A pair of small bevel gears runs in grease inside a robot's wrist, and the 29 mm bore through which one of them is fitted has to be closed. Take the bore's axis as the datum. Its flat end face has two M3 threads on one line through the axis, 17.7 mm from it on one side and 18.3 mm on the other. Parallel to that line, 18 mm to one side, a neighbouring part stands up past the face; elsewhere there is room to 25 mm from the axis. There is hardly any pressure, but grease must not leak as the wrist turns over. A fitter takes this part off to reset the gears' play. 300 a year, in dusty workshops.

The part has only to cover a hole and hold a seal, so it is a flat piece of S235, laser-cut and zinc plated. At 3 mm thick it stays flat between two screws 36 mm apart. It is bedded on flange sealant, which needs no groove and can be renewed each time the gears are reset.

The neighbour limits the width. At 34 mm the cap ends 17 mm from the axis, 1 mm short of that part, and still laps the 29 mm bore by 2.5 mm at its long sides. The sealing face is narrowest beside the nearer screw hole, where 1.5 mm is left between hole and bore, so sealant also goes round both screws and under their heads.

Along the screw line it is 46 mm long, which leaves 5 mm from each hole's centre to the end and supports the whole screw head. Both ends are full 17 mm radii, so the cap fits either way round. The holes are 3.4 mm for the M3 screws.

The part in CadQuery (millimetres):

```python
"""Bevel cap. The origin is midway between the screw holes, 0.3 from the bore's axis along y."""

import cadquery as cq

CLEAR = {3: 3.4, 4: 4.5, 5: 5.5, 6: 6.6, 8: 9, 10: 11, 12: 13.5, 16: 18}  # ISO 273 medium
J6_MODULE = 1
J6_PINION_TEETH = 17
J6_GEAR_TEETH = 71
PINION_Y = -J6_MODULE * (J6_PINION_TEETH + J6_GEAR_TEETH) / 2
BEVEL_CAP_W, BEVEL_CAP_T = 34, 3
LUMP_SCREWS = [(PINION_Y, -18), (PINION_Y, 18)]

cap = (
    cq.Workplane("XY")
    .slot2D(2 * (LUMP_SCREWS[1][1] - 12) + BEVEL_CAP_W, BEVEL_CAP_W, 90)
    .extrude(BEVEL_CAP_T)
    .faces(">Z")
    .workplane(origin=(0, 0, 0))
    .pushPoints([(0, z) for _, z in LUMP_SCREWS])
    .hole(CLEAR[3])
)

result = cap
```
